Design the lowest deck of an inclined belt conveyor, where parcels of up to 25 kg drop 206 mm from a level belt. The slope, here 9.2 degrees, is set to order from 6 to 15.

Measure from the deck's upper joint, along its top face. The belt, 902 wide, comes onto the deck from under a pulley whose axis lies 775 down the slope and 56 above the top. The slope turns about that axis. Side plates with arc slots clamp the deck by M10 bolts at 365 and 565, 50 below the top. At 56 and 105, in rows 28 and 70 below the top, M10 bolts join it to the next section. Walls bear on its sides, 470 from the centre line. A channel of 3 mm sheet, 60 wide, 20 high and 900 long, is welded across its underside at mid-length.

The return belt runs inside the deck. Its underside lies up to 85 below the top at the joint and 47 at the lower end, or 88 and 54 if the slope is 6 degrees. No bolt may catch its edges. Yearly need: 300.

A plain pan with two folds is enough here, with the channel welded under it: 3 mm S235, laser-cut, bent and powder-coated, 705 long, 940 wide and 89 deep. It starts 70 past the pulley's axis and bears at most 0.705 x 52 = 37 kg of goods. A dropped parcel brings up to 25 x 9.81 x 0.206 = 51 J.

Without the channel, the top could sag by 5 x 363 x 934³ / (384 x 210 000 x 1586) = 12 under those 37 kg; the channel brings that under 2. How much of the drop the carton and the belt take up is not known, so drop a full 25 kg carton on the first deck and look for a lasting dent.

The sides have no bottom flanges. The return belt hangs as low as 88 at the upper joint, and a flange's upper face would lie at 86, 2 higher, so the belt's edges would run into it.

The two clamp bolts lie 423 and 235 from the pulley's axis. Running in two arcs, they guide the deck round that axis, and once tight they keep it from swinging about either bolt. Four holes at the upper end of each side take the joint to the next section.

All holes are 11 mm square for carriage bolts. Their necks cannot turn, and their domes, 5 high, stay 11 clear of the belt's edges.

CAD program (CadQuery, mm):

```python
"""Pivot bed. Y runs up the slope from its lower end, 705 below the upper joint; Z = 0 is its top."""

import cadquery as cq

CLEAR = {4: 4.5, 5: 5.5, 6: 6.6, 8: 9, 10: 11, 12: 13.5, 16: 17.5}
PIVOT_BED_S, DRIVE_S = -400, 305  # where this deck and the next section start, up the slope from a point 305 below the upper joint
BED_X, BED_D, BED_T = 470, 89, 3  # half width, depth, sheet
ROWS = (-28, -70)  # bolt rows in the bed's side
SPLICE_BOLTS = (56, 105)  # from a bed's end
CLAMP_BOLTS = ((-60, -50), (-260, -50))  # up the slope from that same point, and from the top

PIVOT_BOLTS = [(DRIVE_S - d, z) for d in SPLICE_BOLTS for z in ROWS]
length = DRIVE_S - PIVOT_BED_S
bolts = [(s - PIVOT_BED_S, n) for s, n in (*PIVOT_BOLTS, *CLAMP_BOLTS)]

inside = (
    cq.Workplane("XY", origin=(0, 0, -BED_D))
    .box(2 * (BED_X - BED_T), length, BED_D - BED_T, centered=(True, False, False))
    .edges("|Y and >Z")
    .fillet(BED_T)
)

# For the necks of carriage bolts.
square_holes = (
    cq.Workplane("YZ", origin=(-BED_X, 0, 0))
    .pushPoints(bolts)
    .rect(CLEAR[10], CLEAR[10])
    .extrude(2 * BED_X)
    .edges("|X")
    .fillet(1)
)

pan = (
    cq.Workplane("XY", origin=(0, 0, -BED_D))
    .box(2 * BED_X, length, BED_D, centered=(True, False, False))
    .edges("|Y and >Z")
    .fillet(2 * BED_T)
    .cut(inside)
    .cut(square_holes)
)

result = pan
```
